A guided air cylinder that presses on a bag hangs below a frame rail, and you are designing what holds it there.

Datum is the rail's flat underside and the centre line of its outer slot, which takes M6 nuts. The underside reaches 45 mm inboard of that line, with a second slot, 8.2 mm wide, 30 mm inboard of it. The cylinder's mounting face is vertical and lies 37 mm inboard of the slot. It has four M6 threads, 17 mm either side of the middle, at 81.5 and 125.5 mm below the rail. The cylinder's axis is a further 21 mm inboard.

Pressing, the cylinder pushes upward with 230 N. Idle, it hangs with about 60 N at 2 g. A lever swings past on the outboard side, so stay within 15 mm of the slot's centre line there. Indoors, dusty, 160 a year.

Two faces at right angles call for a folded angle. I cut it by laser from 6 mm 5052-H32 sheet and fold it once. This alloy bends cold without cracking, where 6061-T6 would risk it, and the 9 mm inside radius is 1.5 times the thickness.

The leg is 70 mm wide and 137 mm long, and holds the cylinder by four clearance holes. The flange lies under the rail and reaches 47 mm from the cylinder's face. That is 10 mm past the slot line, clear of the passing lever. Two M6 screws, 44 mm apart, go up into the slot.

Pressing, the cylinder pushes the flange up against the rail. The flange then bends most where the fold ends, 36 mm from the cylinder's axis: 230 N x 36 mm = 8.3 N m. On the full 70 mm of width, that is 20 MPa. Idle, it bends most at the screws: 60 N x 58 mm = 3.5 N m. On the 56.8 mm of width left between and beside the holes, that is 10 MPa.

The hanger can slide along the slot before it is tightened. It is tumbled and anodised.

The part in CadQuery (millimetres):

```python
"""Cylinder hanger. The leg lies on z = 0; the flange's top is y = 0."""

import cadquery as cq

CLEARANCE = {3: 3.4, 4: 4.5, 5: 5.5, 6: 6.6, 8: 9, 10: 11, 12: 13.5}
CELL = 30
RAIL_X = 140
RAIL_TOP = 430
CROSS_TOP = RAIL_TOP - 2 * CELL
SHOE_X = 97
PRESS_T = 42
PRESS_H = 137.5
PRESS_Z = CROSS_TOP - 5 - PRESS_H
PRESS_MOUNTS = [(y, z) for y in (-17, 17) for z in (17, 61)]
HANGER_T, HANGER_R, HANGER_W, HANGER_H, HANGER_FLANGE, HANGER_SCREW = 6, 9, 70, 137, 47, 22
HANGER_REACH = RAIL_X + CELL / 2 - SHOE_X - PRESS_T / 2

HANGER_HOLES = [(y, PRESS_Z + z - CROSS_TOP) for y, z in PRESS_MOUNTS]

section = [
    (-HANGER_H, 0),
    (0, 0),
    (0, HANGER_FLANGE),
    (-HANGER_T, HANGER_FLANGE),
    (-HANGER_T, HANGER_T),
    (-HANGER_H, HANGER_T),
]

part = (
    cq.Workplane("YZ")
    .polyline(section)
    .close()
    .extrude(HANGER_W / 2, both=True)
    .edges(cq.selectors.NearestToPointSelector((0, -HANGER_T, HANGER_T)))
    .fillet(HANGER_R)
    .edges(cq.selectors.NearestToPointSelector((0, 0, 0)))
    .fillet(HANGER_R + HANGER_T)
)
part = (
    part.copyWorkplane(cq.Workplane("XY", origin=(0, 0, HANGER_T)))
    .pushPoints(HANGER_HOLES)
    .hole(CLEARANCE[6])
)
part = (
    part.copyWorkplane(cq.Workplane("XZ"))
    .pushPoints([(s * HANGER_SCREW, HANGER_REACH) for s in (-1, 1)])
    .hole(CLEARANCE[6], HANGER_T)
    if False
    else part.cut(
        cq.Workplane("XZ")
        .pushPoints([(s * HANGER_SCREW, HANGER_REACH) for s in (-1, 1)])
        .circle(CLEARANCE[6] / 2)
        .extrude(HANGER_T)
    )
)

result = part
```
